Design the inboard half of a small right-angle gearbox, 80,000 a year, greased, for dry rooms.

Datum: the output shaft's axis at the seam. x runs toward the motor, z inboard. A mounting plate lies against z = 9.4, from x = 10 to x = 29. Stay within 15 mm above and below the axis.

- Output shaft: 5.4 mm at z = 10.5, widening toward the seam with 0.6 degrees of draft, passes through, loads this half with up to 8 N. A 19 mm gear on it starts at z = 1.1.
- Gear pin: 2 mm steel at x = 11.4, held firmly here, inner end at z = 8.4. Its first gear, 13.8 mm across, ends at z = 4.2.
- Motor: 20.1 mm round, 15.1 mm across flats, front face at x = 25.5, with a 6.15 mm nose.
- A 1 mm strap with a 6.1 mm wide window pulls at x = 31 with 7.5 N.
- M3 screws pass at (19.5, ±8.75).
- The outer half has 1.72 mm sockets at (-8.3, ±8.3) and (7.5, ±9.3), and brings two 2 x 14 mm tapping screws at (22.3, ±5.4), reaching z = 6.6.

Everything is reached from the seam or along z, so one ABS moulding from a straight-pull mould does the job. Walls are 1.2 mm, the floor and the neck 1 mm. The 19 mm gear clears the walls by about 0.5 mm.

The shaft runs directly in a boss 8.25 mm long, from just under the gear to the outer face. That length keeps 8 N under 0.2 MPa, so no bush is needed. The bore follows the shaft's draft with 0.1 mm of play.

The pin is pressed into a 1.98 mm seat over about 4 mm of depth, and the closed floor stops it at z = 8.4.

A neck reaches 11.2 mm over the motor. Its flats keep the motor from turning, and the nose centres it. The strap's hook stands on the neck; a window beneath it lets the mould's steel form its underside without a slide.

Four 1.6 mm pegs locate the outer half, and 1.45 mm pilots take the tapping screws.

The part in FreeCAD (millimetres):

```python
"""Inner housing. Lies against the mounting plate. It carries the pegs, the seat of the pin and the long bearing of the output shaft.
The part's z runs inboard from the seam; PIN_FOOT, CROWN_BACK, SECOND_Z and shank_d count z outboard, so their signs are reversed."""

import math
import FreeCAD as App
import Part
from FreeCAD import Vector

DRAFT, PIN_DRAFT = 1, 0.6
BOX_H, BOX_W, BOX_R, BOX_EDGE = 22.5, 18.8, 5, 0.5
BOX_NOSE, BOX_TAIL, NECK_END = -11.2, 25.5, 36.7
BOX_WALL, BOX_FLOOR = 1.2, 1
NECK_D, NECK_FLATS = 22.3, 17.3
CRADLE_PLAY, CRADLE_MOUTH, NOSE_PLAY = 0.2, 0.4, 0.1  # round the size 130 motor, which its nose centres
TAB_L, TAB_W, TAB_T, TAB_HOLE = 5, 5.4, 2.8, 2.8
MOUNT_X, MOUNT_SPAN, MOUNT_HOLE, MOUNT_BOSS = 19.5, 17.5, 3.1, 5.2  # TT gearmotor pattern, M3
TIE_X, TIE_SPAN, TIE_BOSS = 22.3, 10.8, 4.4
TIE_L = 14
TIE_PILOT = 1.45
TIE_SINK = 2
PEGS = [(-8.3, 8.3), (7.5, 9.3)]
PEG_D = 1.6
PEG_L = 2
PEG_BOSS = 2.8
RELIEF_X, RELIEF_SPAN, RELIEF_D, RELIEF_DEPTH = 23.2, 17.8, 1.7, 6.5
HOOK_TIP, HOOK_POST, HOOK_CREST, HOOK_END, HOOK_W, HOOK_T = 29.9, 31, 31.8, 34.5, 5.4, 1.2
PIN_X = 11.4
PIN_FOOT = -8.4
PIN_BOSS = 4.4
PIN_SEAT = 1.98
SHAFT_BOSS = 7.9
RUNNING, LEAD_IN = 0.1, 0.3
HALF_W = BOX_W / 2
FLOOR_Z = HALF_W - BOX_FLOOR
CROWN_BACK = -4.2
SECOND_Z = -1.1
GREASE_FILM = 0.05
SHAFT_D = 5.4
SHAFT_L = 36.8
SHAFT_FLAT_L = 7.9
SHAFT_SHOULDER = SHAFT_L / 2 - SHAFT_FLAT_L
MOTOR_D = 20.1
MOTOR_FLATS = 15.1
CAN_EDGE = 0.8
NOSE_D = 6.15
STRAP_T = 1
STRAP_PLAY = 0.15
HOOK_Z = NECK_FLATS / 2 + STRAP_T + STRAP_PLAY
MOUNTS = [(MOUNT_X, side * MOUNT_SPAN / 2) for side in (-1, 1)]
TIES = [(TIE_X, side * TIE_SPAN / 2) for side in (-1, 1)]
PEG_PLACES = [(x, side * y) for x, y in PEGS for side in (-1, 1)]


def lean(height, angle=DRAFT):
    """How far a drafted wall leans over its height."""
    return height * math.tan(math.radians(angle))


def shank_d(z):
    """The output shaft's diameter at z, counted outboard from the seam: it is drafted from its inboard shoulder up to the gear."""
    return SHAFT_D + 2 * lean(z + SHAFT_SHOULDER, PIN_DRAFT)


def core_pin(diameter, depth, mouth=0):
    """A drafted hole that runs up from z = mouth and has this diameter at its narrow end."""
    return Part.makeCone(diameter / 2 + lean(depth, PIN_DRAFT), diameter / 2, depth, Vector(0, 0, mouth))


def slab(points, width):
    """A profile of (x, z) points, extruded to this width about the plane y = 0."""
    corners = [Vector(x, -width / 2, z) for x, z in points]
    return Part.Face(Part.makePolygon(corners + corners[:1])).extrude(Vector(0, width, 0))


def drafted_prism(half_outline, height):
    """A drafted prism from z = 0 upward. Its outline runs counterclockwise round arcs (x, y, radius) and along their common tangents.
    The half at y > 0 is given; an arc with a negative radius bulges inward."""
    arcs = half_outline + [(x, -y, r) for x, y, r in reversed(half_outline)]
    following = arcs[1:] + arcs[:1]

    def ruling(arc, angle):
        x, y, r = arc
        normal = Vector(math.cos(angle), math.sin(angle), 0)
        return Vector(x, y, 0) + normal * r, Vector(x, y, height) + normal * (r - lean(height))

    # direction of the outward normal where each arc passes into the next
    normals = []
    for (x1, y1, r1), (x2, y2, r2) in zip(arcs, following):
        ratio = round((r1 - r2) / math.hypot(x2 - x1, y2 - y1), 12)
        normals.append(math.atan2(y2 - y1, x2 - x1) - math.acos(ratio))

    walls = []
    for i, arc in enumerate(arcs):
        x, y, r = arc
        start, end = normals[i - 1], normals[i]
        if r < 0:
            start, end = end, start
        foot, top = ruling(arc, start)
        sweep = math.degrees(end - start) % 360
        walls.append(Part.LineSegment(foot, top).toShape().revolve(Vector(x, y, 0), Vector(0, 0, 1), sweep))
        foot, top = ruling(arc, normals[i])
        next_foot, next_top = ruling(following[i], normals[i])
        if foot.distanceToPoint(next_foot) > 1e-6:
            walls.append(Part.Face(Part.makePolygon([foot, next_foot, next_top, top, foot])))

    caps = []
    for z in (0, height):
        rim = [e for wall in walls for e in wall.Edges if abs(e.CenterOfMass.z - z) < 1e-3]
        caps.append(Part.Face(Part.Wire(rim)))
    return Part.makeSolid(Part.makeShell(walls + caps))


def room_outline(peg_boss):
    """The arcs of the room inside the box at y > 0, from the tail to the nose, with its corners rounded by BOX_EDGE."""
    wall_y = BOX_H / 2 - BOX_WALL - BOX_EDGE
    mount_y, mount_r = MOUNT_SPAN / 2, MOUNT_BOSS / 2
    tie_y, tie_r = TIE_SPAN / 2, TIE_BOSS / 2
    peg_r = peg_boss / 2
    (nose_peg_x, nose_peg_y), (side_peg_x, side_peg_y) = PEGS

    tie_corner_x = TIE_X - tie_r - BOX_EDGE
    tie_corner_y = mount_y - math.sqrt((mount_r + BOX_EDGE) ** 2 - (tie_corner_x - MOUNT_X) ** 2)
    mount_reach = math.sqrt((mount_r + BOX_EDGE) ** 2 - (wall_y - mount_y) ** 2)
    peg_reach = math.sqrt((peg_r + BOX_EDGE) ** 2 - (wall_y - side_peg_y) ** 2)

    # the peg at the nose interrupts the round corner of the box
    nose_x, nose_y, nose_r = BOX_NOSE + BOX_R, BOX_H / 2 - BOX_R, BOX_R - BOX_WALL
    inner_r = nose_r - BOX_EDGE
    distance = math.hypot(nose_peg_x - nose_x, nose_peg_y - nose_y)
    middle = math.atan2(nose_peg_y - nose_y, nose_peg_x - nose_x)
    spread = math.acos((distance ** 2 + inner_r ** 2 - (peg_r + BOX_EDGE) ** 2) / (2 * distance * inner_r))
    before, after = [(nose_x + inner_r * math.cos(a), nose_y + inner_r * math.sin(a), BOX_EDGE)
                     for a in (middle - spread, middle + spread)]

    return [
        (BOX_TAIL - BOX_WALL - BOX_EDGE, tie_y - tie_r - BOX_EDGE, BOX_EDGE),
        (TIE_X, tie_y, -tie_r),
        (tie_corner_x, tie_corner_y, BOX_EDGE),
        (MOUNT_X, mount_y, -mount_r),
        (MOUNT_X - mount_reach, wall_y, BOX_EDGE),
        (side_peg_x + peg_reach, wall_y, BOX_EDGE),
        (side_peg_x, side_peg_y, -peg_r),
        (side_peg_x - peg_reach, wall_y, BOX_EDGE),
        (nose_x, nose_y, nose_r),
        before,
        (nose_peg_x, nose_peg_y, -peg_r),
        after,
        (nose_x, nose_y, nose_r),
    ]


def motor_cradle(end):
    """The room for one half of the motor, with a lead-in at its mouth; the can's rim seats on the bulkhead."""
    start, mouth = BOX_TAIL - lean(MOTOR_FLATS / 2 - CAN_EDGE), CRADLE_PLAY + 2 * CRADLE_MOUTH
    back = BOX_TAIL - BOX_WALL
    round_r, round_mouth = (MOTOR_D + CRADLE_PLAY) / 2, (MOTOR_D + mouth) / 2
    flat_z, flat_mouth = (MOTOR_FLATS + CRADLE_PLAY) / 2, (MOTOR_FLATS + mouth) / 2
    profile = [Vector(x, 0, -r) for x, r in [
        (back, 0), (back, round_r), (NECK_END - 2 * CRADLE_MOUTH, round_r),
        (NECK_END + CRADLE_MOUTH / 2, round_mouth), (end, round_mouth), (end, 0)]]
    can = Part.Face(Part.makePolygon(profile + profile[:1])).revolve(Vector(0, 0, 0), Vector(1, 0, 0), 360)
    flats = slab([(start, 0), (start + lean(flat_z), flat_z), (NECK_END - 2 * CRADLE_MOUTH, flat_z),
                  (NECK_END + CRADLE_MOUTH / 2, flat_mouth), (end, flat_mouth), (end, 0)], 2 * BOX_H)
    return can.common(flats)


def hook_window():
    """The way through the neck for the steel that forms the underside of the hook."""
    sections = []
    for x1, x2, width, z in [
            (HOOK_TIP - 0.1, HOOK_POST, HOOK_W + 0.2, HOOK_Z),
            (HOOK_TIP - 0.35, HOOK_POST + 0.05, HOOK_W + 0.6, MOTOR_FLATS / 2 - 1)]:
        y = width / 2
        sections.append(Part.makePolygon([Vector(x1, -y, z), Vector(x2, -y, z), Vector(x2, y, z), Vector(x1, y, z), Vector(x1, -y, z)]))
    return Part.makeLoft(sections, True, True)


def housing_shell(peg_boss):
    """What both halves have in common, from the seam at z = 0 upward."""
    neck_start, neck_top = BOX_TAIL - BOX_WALL / 2, NECK_FLATS / 2
    neck = Part.makeCylinder(NECK_D / 2, NECK_END - BOX_TAIL + 2 * BOX_WALL, Vector(BOX_TAIL - BOX_WALL, 0, 0), Vector(1, 0, 0))
    neck = neck.common(slab([(neck_start, 0), (NECK_END, 0), (NECK_END - lean(neck_top), neck_top), (neck_start, neck_top)], 2 * BOX_H))

    hollow = drafted_prism(room_outline(peg_boss), FLOOR_Z)
    hollow = hollow.makeFillet(BOX_WALL / 4, [e for e in hollow.Edges if abs(e.CenterOfMass.z - FLOOR_Z) < 1e-3])

    hook = slab([(HOOK_POST, NECK_FLATS / 2 - 0.2), (HOOK_END, NECK_FLATS / 2 - 0.2), (HOOK_END, NECK_FLATS / 2 + 0.2), (HOOK_CREST, HOOK_Z + HOOK_T),
                 (HOOK_TIP, HOOK_Z + HOOK_T), (HOOK_TIP, HOOK_Z), (HOOK_POST, HOOK_Z)], HOOK_W)

    # the box is drawn too long, then cut off at its drafted tail
    corner_y = BOX_H / 2 - BOX_R
    box = drafted_prism([(BOX_TAIL + BOX_R, corner_y, BOX_R), (BOX_NOSE + BOX_R, corner_y, BOX_R)], HALF_W)
    box = box.common(slab([(BOX_NOSE - 1, 0), (BOX_TAIL, 0), (BOX_TAIL - lean(HALF_W), HALF_W), (BOX_NOSE - 1, HALF_W)], 2 * BOX_H))
    box = box.makeFillet(BOX_EDGE, [e for e in box.Edges
                                    if abs(e.CenterOfMass.z - HALF_W) < 1e-3 and e.CenterOfMass.x < BOX_TAIL - 1])

    tab = Part.makeBox(TAB_L + BOX_WALL / 2, TAB_W, TAB_T / 2, Vector(BOX_NOSE - TAB_L, -TAB_W / 2, 0))
    tab = tab.makeFillet(BOX_EDGE, [e for e in tab.Edges
                                    if e.BoundBox.ZLength > TAB_T / 4 and e.CenterOfMass.x < BOX_NOSE - 1])
    tab = tab.cut(Part.makeCylinder(TAB_HOLE / 2, TAB_T, Vector(BOX_NOSE - TAB_L / 2, 0, -TAB_T / 4)))

    shell = box.fuse(neck).fuse(tab).removeSplitter()
    shell = shell.cut(hollow)
    shell = shell.cut(motor_cradle(NECK_END + 1))
    nose_r, tail, inward = (NOSE_D + NOSE_PLAY) / 2, Vector(BOX_TAIL, 0, 0), Vector(-1, 0, 0)
    shell = shell.cut(Part.makeCylinder(nose_r, 2 * BOX_WALL, tail, inward))
    shell = shell.cut(Part.makeCone(nose_r + CRADLE_MOUTH, nose_r, CRADLE_MOUTH, tail, inward))
    shell = shell.cut(hook_window())
    return shell.fuse(hook).removeSplitter()


def mounting_cores():
    """The two mounting holes, and the blind reliefs that thin the corners behind them."""
    cores = [core_pin(MOUNT_HOLE, HALF_W).translated(Vector(x, y, 0)) for x, y in MOUNTS]
    for side in (1, -1):
        cores.append(core_pin(RELIEF_D, RELIEF_DEPTH).translated(Vector(RELIEF_X, side * RELIEF_SPAN / 2, 0)))
    return cores


def hanging_boss(diameter, end):
    """A drafted boss from the housing's floor down to z = end."""
    return Part.makeCone(diameter / 2, diameter / 2 + lean(FLOOR_Z - end), FLOOR_Z - end, Vector(0, 0, end))


def lead_in(diameter, z, size=LEAD_IN):
    """The chamfer at the mouth of a hole that starts at z and runs upward."""
    return Part.makeCone(diameter / 2 + size, diameter / 2, size, Vector(0, 0, z))


shaft_seat, pin_seat = GREASE_FILM - SECOND_Z, GREASE_FILM - CROWN_BACK
half = housing_shell(PEG_BOSS)
half = half.fuse(hanging_boss(SHAFT_BOSS, shaft_seat))
half = half.cut(core_pin(shank_d(-HALF_W) + RUNNING, HALF_W))
half = half.cut(lead_in(shank_d(-shaft_seat), shaft_seat))

pin_place = Vector(PIN_X, 0, 0)
half = half.fuse(hanging_boss(PIN_BOSS, pin_seat).translated(pin_place))
half = half.cut(Part.makeCylinder(PIN_SEAT / 2, -PIN_FOOT, pin_place))
half = half.cut(lead_in(PIN_SEAT, pin_seat).translated(pin_place))

for x, y in TIES:
    half = half.cut(core_pin(TIE_PILOT, TIE_L - HALF_W + TIE_SINK + 1).translated(Vector(x, y, 0)))
    half = half.cut(lead_in(TIE_PILOT, 0).translated(Vector(x, y, 0)))
for core in mounting_cores():
    half = half.cut(core)

for x, y in PEG_PLACES:
    peg = Part.makeCylinder(PEG_D / 2, PEG_L, Vector(x, y, -PEG_L))
    peg = peg.makeChamfer(LEAD_IN, [e for e in peg.Edges if abs(e.CenterOfMass.z + PEG_L) < 1e-3])
    half = half.fuse(peg)

result = half.removeSplitter()
Part.show(result)
```
